What it does: carries the spinning bell and propeller of a drone motor, up to 4,400 rpm. Heights in mm from the lower bearing's lower face.
- Two bearings, 8 × 16 × 5, at 0 to 5 and 18 to 23. Their outer rings are pressed in; the inner rings must slide on the shaft.
- The bell's hub, from 24 to 32, is pressed on from below and must never pull off upward.
- A wave washer round the shaft fills the gap from 23 to 24. It presses the upper inner ring down and the hub up with 15 N, which preloads both bearings.
- The propeller lies on the hub at 32. It is 6 thick, has a 10 bore to be centred, and is driven by screws into the bell.
- A washer, 10.4 across, under the lower bearing takes the thrust. It must seat on the shaft and not squeeze the bearings.
- Loads: 70 N upward and 3.5 N m of tilting moment.
- Open to damp air. 600 a year.

The inner rings slide, so the seats must be hard and accurate, and damp air asks for stainless. That leads to 420 steel: turned and tapped soft, hardened to 48 HRC, then ground on the 8 mm seats and the spigot. An 8 mm bearing's bore may be anything from 7.992 to 8.000, so on a plain 8.00 mm shaft a ring can bind by up to 0.008 mm. The length from 0 to 24 is therefore ground to 7.985 to 7.991 mm, which leaves the rings 0.001 to 0.015 mm of play; the press seat in the hub stays at 8.00. The smaller diameter runs past the upper bearing to the hub, so that the ring stays clear of the step when a knock pushes the shaft down against the wave washer.

A head 9.94 mm across and 4 mm high stands on the hub. It centres the propeller, and since the bell pulls up against its underside, thrust does not depend on the press fit. Just below it a relief of 7.6 × 1.3 mm gives the grinding wheel its run-out. That leaves 6.7 mm of press seat in the hub.

The tilting moment bends the shaft between hub and upper bearing: 3,500 N mm over 50 mm³ is 70 MPa, low for hardened steel.

The lower end lies flush with the bearing's face at 0. An M4 thread, 9 mm deep, draws the washer against that end, so tightening it does not load the bearings. Chamfers of 0.5 mm at both ends help assembly.

The part in build123d (millimetres):

```python
"""Motor shaft. z = 6 is the lower bearing's lower face, from which the brief counts its heights."""

from build123d import *

PITCH = {3: 0.5, 4: 0.7, 6: 1}
TAP_OVERRUN = 4  # pitches drilled past a blind thread
LEAD_IN = 0.5
SLIP = 0.06
BASE_Z = (6, 29)
WAVE_FITTED = 1
BELL_BOSS_Z = BASE_Z[1] + WAVE_FITTED  # the hub's underside, where the press seat begins
BELL_HUB_TOP = 38
SHAFT_D, SHAFT_END, SHAFT_THREAD, SHAFT_RELIEF = 8, BASE_Z[0], 9, (7.6, 1.3)  # the end screw clamps its washer on the shaft's end, and not the bearings
SHAFT_SLIDE = 0.012  # the inner rings slide below the hub: grind to 7.985 to 7.991
SPIGOT_D, SPIGOT_H = 10, 4
BOTTOM = (Align.CENTER, Align.CENTER, Align.MIN)
TOP = (Align.CENTER, Align.CENTER, Align.MAX)


def tapped_hole(d, depth):
    Hole(d / 2, depth)
    Hole((d - PITCH[d]) / 2, depth + TAP_OVERRUN * PITCH[d])


with BuildPart() as shaft:
    with Locations((0, 0, SHAFT_END)):
        Cylinder((SHAFT_D - SHAFT_SLIDE) / 2, BELL_BOSS_Z - SHAFT_END, align=BOTTOM)
    with Locations((0, 0, BELL_BOSS_Z)):
        Cylinder(SHAFT_D / 2, BELL_HUB_TOP - SHAFT_RELIEF[1] - BELL_BOSS_Z, align=BOTTOM)
    with Locations((0, 0, BELL_HUB_TOP)):
        Cylinder(SHAFT_RELIEF[0] / 2, SHAFT_RELIEF[1], align=TOP)
        Cylinder((SPIGOT_D - SLIP) / 2, SPIGOT_H, align=BOTTOM)
    chamfer([shaft.edges().sort_by(Axis.Z)[k] for k in (0, -1)], LEAD_IN)
    with Locations((0, 0, SHAFT_END)):
        tapped_hole(4, SHAFT_THREAD)

result = shaft.part
```
